When a tracked model turns on the spot, its chain can be dragged off the bottom rollers, and this piece must catch it. It mounts under the beam's sole plate, midway between two rollers; take that point as datum, y along the track. The roller axes are at y = ±18.5 mm, 3.5 mm down, and the rollers are 23 mm wide. Their axle blocks begin 12.5 mm from the middle plane. Blocks and screw heads leave 15 mm free along y down to a depth of 5.5 mm; below that the blocks reach only 4.5 mm from their axes, and end 8 mm down. The chain's rails are 18 mm wide and begin 12.5 mm down, with the shoes at 20 mm. The plate has two M2.5 threads, 9 mm apart across the track. A side force of 80 N may land on one piece; 800 a year.

The guard has to be narrow where it passes the axle blocks and long where it meets the chain. Each cheek therefore starts as a 14 mm neck, and from 6 mm down, below the screw heads, flares to 30 mm.

It is one U of 2 mm S235, laser-cut and folded, 25 mm wide inside. That clears the rollers by 1 mm a side and the rails by 3.5 mm, so it touches the chain only after the rollers have lost it. At 17 mm deep it overlaps the rails by 4.5 mm and stays 3 mm above the shoes. If 80 N lands on one cheek, the neck bends with 80 x 13.75 / (14 x 2² / 6) = 118 MPa, half of the steel's yield. Two holes of 2.9 mm in its back take the M2.5 screws.

CAD program (FreeCAD, mm):

```python
"""Chain guard. Its back, which bears on the sole plate, is z = 0."""

import FreeCAD as App
import Part
from FreeCAD import Vector

CLEAR = {2: 2.4, 2.5: 2.9, 3: 3.4, 5: 5.5}  # clearance holes by thread
SHEET = 2
BEND_R = 2
GUARD_W = 29
GUARD_H = 17
GUARD_NECK = 14
GUARD_L = 30
GUARD_SCREW = 4.5


def rounded_bar(width, top, radius):
    """A bar along y, with its two long top edges rounded."""
    bar = Part.makeBox(width, 2 * GUARD_L, 2 * GUARD_H,
                       Vector(-width / 2, -GUARD_L, top - 2 * GUARD_H))
    edges = [e for e in bar.Edges
             if abs(e.CenterOfMass.z - top) < 0.01 and abs(e.CenterOfMass.y) < 0.01]
    return bar.makeFillet(radius, edges)


half, flare = GUARD_W / 2, GUARD_H - 7
guard = rounded_bar(GUARD_W, 0, BEND_R + SHEET)
guard = guard.cut(rounded_bar(GUARD_W - 2 * SHEET, -SHEET, BEND_R))

cheek = [(GUARD_NECK / 2, 0), (GUARD_NECK / 2, -6), (GUARD_L / 2, -flare), (GUARD_L / 2, -GUARD_H)]
points = [Vector(-half, -y, z) for y, z in cheek] + [Vector(-half, y, z) for y, z in cheek[::-1]]
profile = Part.Face(Part.makePolygon(points + points[:1]))
guard = guard.common(profile.extrude(Vector(GUARD_W, 0, 0)))

for x in (-GUARD_SCREW, GUARD_SCREW):
    guard = guard.cut(Part.makeCylinder(CLEAR[2.5] / 2, SHEET, Vector(x, 0, -SHEET)))

result = guard.removeSplitter()
Part.show(result)
```
